On the right flank of a model helicopter the pilot switches the radio on, charges its 4.8 V battery and connects the glow plug's 1.5 V supply. One small panel carries all three fittings. It stands on two posts, 6.35 mm in diameter and bored for M3, 64 mm apart and 14 mm clear of an aluminium frame. The slide switch has a body 26 x 11 mm and 10 mm deep, M2 screws 20 mm apart, and a knob 4 x 4 mm that travels 5 mm. The glow socket has an M6 thread and an 8 mm body behind the panel; the charging socket has an M8 thread, a 10 mm flange in front and a nut behind. Plugs are pushed in with about 20 N, and fuel runs down the flank. Make 500 a year.

Live sockets close to an aluminium frame call for an insulating panel. I rout it from 2 mm phenolic laminate, which also stands fuel.

The fittings go in one row between the posts, so the panel is only 16 mm high and 74 mm long. From one post, the switch is at 18 mm, the glow socket at 39 mm and the charging socket at 52 mm. The switch's body then clears its post by 1.8 mm and the glow socket by 4 mm, and the charging socket's nut clears the other post by about 3 mm.

The knob's window is 11 x 6 mm: 4 mm of knob plus 5 mm of travel, with 1 mm to spare at each end and side. The sockets have holes of 6.2 and 8.2 mm.

Pushing a plug into the glow socket is the worst case. 20 N at 39 mm on a 64 mm span gives 305 N mm, and the section beside the hole sees about 47 MPa, which the laminate bears.

The model, in build123d:

```python
"""Switch plate. x runs aft and y up, from the helicopter's own origin: the posts stand at x = 2 and x = -62, both at y = 118, and the fittings are measured forward from the post at x = 2. The face at z = 0 is the outer one."""

import math
from build123d import *

SIDES = (-1, 1)
CLEAR = {2: 2.2, 3: 3.2, 4: 4.3}
PLATE = 2
SWITCH_SCREWS = (-62, 2)
SWITCH_Z = 118


def outline(corners):
    """A face through corners (u, v) or (u, v, radius)."""
    points = [Vector(c[0], c[1]) for c in corners]
    ends, edges = [], []
    for k, (c, p) in enumerate(zip(corners, points)):
        a, b = (points[k - 1] - p).normalized(), (points[(k + 1) % len(points)] - p).normalized()
        radius, half = c[2] if len(c) > 2 else 0, math.acos(a.dot(b)) / 2
        ends.append((p + a * (radius / math.tan(half)), p + (a + b).normalized() * (radius / math.sin(half) - radius), p + b * (radius / math.tan(half))) if radius else (p, None, p))
    for (start, middle, end), following in zip(ends, ends[1:] + ends[:1]):
        if middle is not None:
            edges.append(Edge.make_three_point_arc(start, middle, end))
        if (following[0] - end).length > 1e-6:
            edges.append(Edge.make_line(end, following[0]))
    face = Face(Wire(edges))
    return face if face.normal_at().Z > 0 else -face


def disc(d, x=0, y=0, z=0):
    return Face(Wire.make_circle(d / 2, Plane((x, y, z))))


def oblong(x0, x1, y0, y1, z=0, radius=0):
    return Pos(0, 0, z) * outline([(x0, y0, radius), (x1, y0, radius), (x1, y1, radius), (x0, y1, radius)])


def plate(corners, holes=(), windows=()):
    """A routed plate: holes are (x, y, diameter), windows are faces."""
    with BuildPart() as sheet:
        with BuildSketch():
            add(outline(corners))
            for x, y, d in holes:
                add(disc(d, x, y), mode=Mode.SUBTRACT)
            for window in windows:
                add(window, mode=Mode.SUBTRACT)
        extrude(amount=PLATE)
    return sheet.part


SWITCH_X, GLOW_X, CHARGE_X = -16, -37, -50

x0, x1 = SWITCH_SCREWS[0] - 5, SWITCH_SCREWS[1] + 5
holes = [*((x, SWITCH_Z, CLEAR[3]) for x in SWITCH_SCREWS), *((SWITCH_X + s * 10, SWITCH_Z, CLEAR[2]) for s in SIDES), (GLOW_X, SWITCH_Z, 6.2), (CHARGE_X, SWITCH_Z, 8.2)]

result = plate([(x0, SWITCH_Z - 8, 3), (x1, SWITCH_Z - 8, 3), (x1, SWITCH_Z + 8, 3), (x0, SWITCH_Z + 8, 3)], holes, [oblong(SWITCH_X - 5.5, SWITCH_X + 5.5, SWITCH_Z - 3, SWITCH_Z + 3, radius=1.7)])
```
